After installation a hexagon remains on the connector that would let anyone undo it. This cover hides it, yet a line crew must be able to take the cover off with bare hands.

Heights are from the washer below, which is 23 mm across.

- Hexagon: 17 mm across flats, from 0.2 to 7.9 mm high.
- Two opposite flats have V-shaped notches, 5.6 mm wide and 0.6 mm deep, centred 1.8 mm high, with sides at 35° to the axis.
- Above it stands a 13 mm drive hexagon, 15 mm over its corners, from 9.5 mm up. It breaks off and must drop clear.
- A steel stub stays in the middle and ends 11.2 mm up; it should offer no grip.
- Fitted by pushing on from above, before the connector leaves the factory; 300,000 a year.

Push on, stay put, pull off by hand: a soft snap does all three, so the skirt is moulded in elastomer and holds itself.

Inside is a hexagonal socket of 17.2 mm, 0.2 mm larger than the hexagon it covers. Two barbs, 5 mm wide, reach 0.5 mm past the hexagon's flats into the notches. They slope at 35° on both sides, so they ride over the flat in either direction. They also strip off the moulding core, so the tool needs no slides.

The outside is a plain round of 23 mm, the washer's size, which gives a wrench no flats. It rises to 11.2 mm, level with the steel stub, so nothing is left standing proud to grip. Above the hexagon the opening is 17.4 mm at the top, clear of the 15 mm corners of the piece that must fall out. A shallow step 20.4 mm across runs round the rim.

CAD program (CadQuery, mm):

```python
"""Skirt."""

import math
import cadquery as cq

DRAFT = 0.5
HUB_AF, HUB_FOOT, HUB_TOP = 17, 0.2, 7.9  # hexagon for a 17 mm spanner, which stays for removal
SKIRT_D, SKIRT_L, SKIRT_RIM, SKIRT_STEP, SKIRT_BORE = 23, 11.2, 20.4, 0.8, 17.4
SKIRT_AF, BARB_W, BARB_Z, BARB_BITE, BARB_ANGLE = 17.2, 5, 1.8, 0.5, 35  # it snaps on the hub and pulls off by hand


def barbs(play):
    """Two ridges in the skirt, sloped both ways; with play, their notches in the hub."""
    tip, run = HUB_AF / 2 - BARB_BITE - play, 1 / math.tan(math.radians(BARB_ANGLE))
    return (
        cq.Workplane("YZ")
        .polyline([(tip, BARB_Z), (tip + 1, BARB_Z - run), (tip + 1, BARB_Z + run)])
        .close()
        .extrude(BARB_W / 2 + 3 * play, both=True)
        .mirror("XZ", union=True)
    )


def skirt_socket():
    return (
        cq.Workplane("XY", origin=(0, 0, HUB_FOOT))
        .polygon(6, SKIRT_AF / math.cos(math.radians(30)))
        .extrude(HUB_TOP + 0.2 - HUB_FOOT, taper=DRAFT)
    )


skirt = (
    cq.Workplane("XY", origin=(0, 0, HUB_FOOT))
    .circle(SKIRT_D / 2)
    .extrude(SKIRT_L - HUB_FOOT, taper=DRAFT)
    .edges(">Z")
    .fillet(0.5)
    .cut(skirt_socket())
    .union(barbs(0))
)
top = cq.Plane(origin=(0, 0, SKIRT_L), xDir=(1, 0, 0), normal=(0, 0, -1))
for d, depth in ((SKIRT_RIM, SKIRT_STEP), (SKIRT_BORE, SKIRT_L - HUB_TOP)):
    skirt = skirt.cut(cq.Workplane(top).circle(d / 2).extrude(depth, taper=4))

result = skirt
```
